- Sits at the top of a robot's lifting shaft. It takes the blow when the lift reaches its lower stop, and carries a bearing for the bellows.
- Measured down from the shaft's top end, with which it lies flush.
- Shaft: hardened, Ø20, with ball grooves, so nothing may be cut into it.
- Bearing: 25 × 37 × 7 mm, from 12 to 19 mm, bonded on; its inner ring is Ø28.8 outside.
- The still ring round the bearing begins at 11.5 mm, Ø43.5 outside.
- A Ø26 spacer on the shaft starts at 19 mm and brings the blow: about 3.5 kN upwards.
- It must come off for service with a hand tool.
- 3,000 a year.

The shaft can't be drilled or notched, so the collar has to hold by friction. It is a pinch collar, turned from free-cutting steel and slit on one side.

The clamping part is Ø39 × 10.5 mm and stops 1 mm short of the still ring. Tightened to 4 N m, its M4 screw, of class 10.9, pulls with about 4 / (0.2 × 0.004) = 5 kN, 14 mm from the axis. Whether that holds 3.5 kN has to be tested; the margin is small.

Below it, a sleeve of Ø24.95 carries the bearing with room for bonding compound. A Ø27 neck shoulders the inner ring and stays clear of the outer one. The spacer pushes on the sleeve's end.

If the jaws were joined to the sleeve, they couldn't close freely, and they would squeeze the bearing's seat. A cross slit, 1 mm wide, separates them over half the circle.

The model, in CadQuery:

```python
"""Upper stop collar, drawn upside down: z runs down the shaft from its top end."""

import cadquery as cq

CLEAR = {3: 3.4, 4: 4.5, 5: 5.5, 8: 9}
COUNTERBORE = {4: (8, 4.5), 5: (10, 5.5)}  # across, deep
LEAD_IN = 0.5
BOND_GAP = 0.05
SHAFT_D = 20
STOP_D, STOP_H, STOP_NECK_D, STOP_NECK_H, STOP_SLIT, PINCH_X, PINCH_SEAT, PINCH_RUN_OUT = 39, 10.5, 27, 1.5, 1, -14, 5, 2
CUFF_BEARING = (25, 37, 7)  # 6805-2RS, whose seals close the bellows

STOP_L = STOP_H + STOP_NECK_H + CUFF_BEARING[2]


def pinch(hand):
    return cq.Workplane("XZ", origin=(PINCH_X, -hand * PINCH_SEAT, STOP_H / 2))


def stop_collar_section():
    r, bore, sleeve, c = STOP_D / 2, SHAFT_D / 2, (CUFF_BEARING[0] - BOND_GAP) / 2, LEAD_IN
    return [(bore + c, 0), (r - c, 0), (r, c), (r, STOP_H - c), (r - c, STOP_H), (STOP_NECK_D / 2, STOP_H), (STOP_NECK_D / 2, STOP_H + STOP_NECK_H),
            (sleeve, STOP_H + STOP_NECK_H), (sleeve, STOP_L - c), (sleeve - c, STOP_L), (bore + c, STOP_L), (bore, STOP_L - c), (bore, c)]


hand = -1

r = STOP_D / 2
slit = cq.Workplane("XY", origin=(-r, 0, 0)).box(r, STOP_SLIT, STOP_H + STOP_SLIT / 2, centered=(False, True, False))
# a cross slit frees the jaws from the sleeve
cross_slit = cq.Workplane("XY", origin=(-r, 0, STOP_H)).box(r, STOP_D, STOP_SLIT, centered=(False, True, False))
# the head's well runs out, to leave no feather edge
well = (
    pinch(hand)
    .center(-PINCH_RUN_OUT / 2, 0)
    .slot2D(PINCH_RUN_OUT + COUNTERBORE[4][0], COUNTERBORE[4][0])
    .extrude(hand * r)
)

collar = (
    cq.Workplane("XZ")
    .polyline(stop_collar_section())
    .close()
    .revolve(360, (0, 0, 0), (0, 1, 0))
    .cut(slit)
    .cut(cross_slit)
    .cut(pinch(hand).circle(4 / 2).extrude(-hand * STOP_D))
    .cut(pinch(hand).circle(CLEAR[4] / 2).extrude(-hand * PINCH_SEAT))
    .cut(well)
)

result = collar
```
